- Stands out in front of an exercise bike's handlebar and carries the console and the drinks bottle. Riders also hold on to it.
- Datum: the handlebar's middle. The handlebar is a 28.6 mm steel tube; from 45 mm each side of the datum it slopes down outwards at 12.5°. The whole handlebar is tipped back by 4.5°, so the slopes also come slightly forward as they drop. This part is fixed to the slopes and lies level.
- A 60 mm wide console plate and a sheet steel bottle cradle are fixed to its foremost point, which should be 130 to 170 mm ahead of the handlebar.
- Load: take the full 1,000 N of the handlebar, downwards at the foremost point.
- It gets the same soft dip coat as the handlebar.
- Sweat; 20,000 a year.

A plain U does the job: two legs 190 mm apart and a half circle of 95 mm radius, whose front lies 147 mm ahead of the handlebar. The two feet stand well apart, so a load on one side of the console cannot easily twist it.

I use S355 tube of 28.6 x 2 mm, the handlebar's own size, so the hand feels one thickness throughout. With 1,000 N at the front, each leg takes 500 N. At its foot that is about 73 N·m of bending and at most 48 N·m of twist, together no more than 81 MPa.

The radius is over three diameters, so the tube bends without collapsing. Both legs keep about 45 mm of straight tube, which the bender can grip. Their ends are coped with a 29 mm cutter set along the handlebar's slope, so the level loop fits closely round a bar that falls away at 12.5° on each side.

The part in CadQuery (millimetres):

```python
"""Handlebar loop. x points forward, z up; the handlebar's middle lies 11 mm above the origin and 0.9 mm behind it."""

import cadquery as cq

WALL = 2
RAIL_TILT = 4.5
BAR_D = 28.575
BAR_R = 95
BAR_Y = 253
BAR_FLAT = 45
BAR_DROP = 46
LOOP_LEG = 52
LOOP_START = 6.5

# The bent tube, open towards the bar
path = (
    cq.Workplane("XY")
    .moveTo(LOOP_START, -BAR_R)
    .lineTo(LOOP_LEG, -BAR_R)
    .threePointArc((LOOP_LEG + BAR_R, 0), (LOOP_LEG, BAR_R))
    .lineTo(LOOP_START, BAR_R)
)
loop = (
    cq.Workplane("YZ", origin=(LOOP_START, -BAR_R, 0))
    .circle(BAR_D / 2)
    .circle(BAR_D / 2 - WALL)
    .sweep(path)
)

# The ends are coped to the bar, which drops towards its grips
along = cq.Vector(0, BAR_Y - BAR_FLAT, -BAR_DROP).normalized()
bore = (
    cq.Workplane(cq.Plane(cq.Vector(0, BAR_FLAT, 0) + along * 15, xDir=(1, 0, 0), normal=along))
    .circle(29 / 2)
    .extrude(75)
    .translate((0, 0, BAR_DROP * (BAR_R - BAR_FLAT) / (BAR_Y - BAR_FLAT)))
    .rotate((0, 0, 0), (0, 1, 0), -RAIL_TILT)
)

result = loop.cut(bore).cut(bore.mirror("XZ"))
```
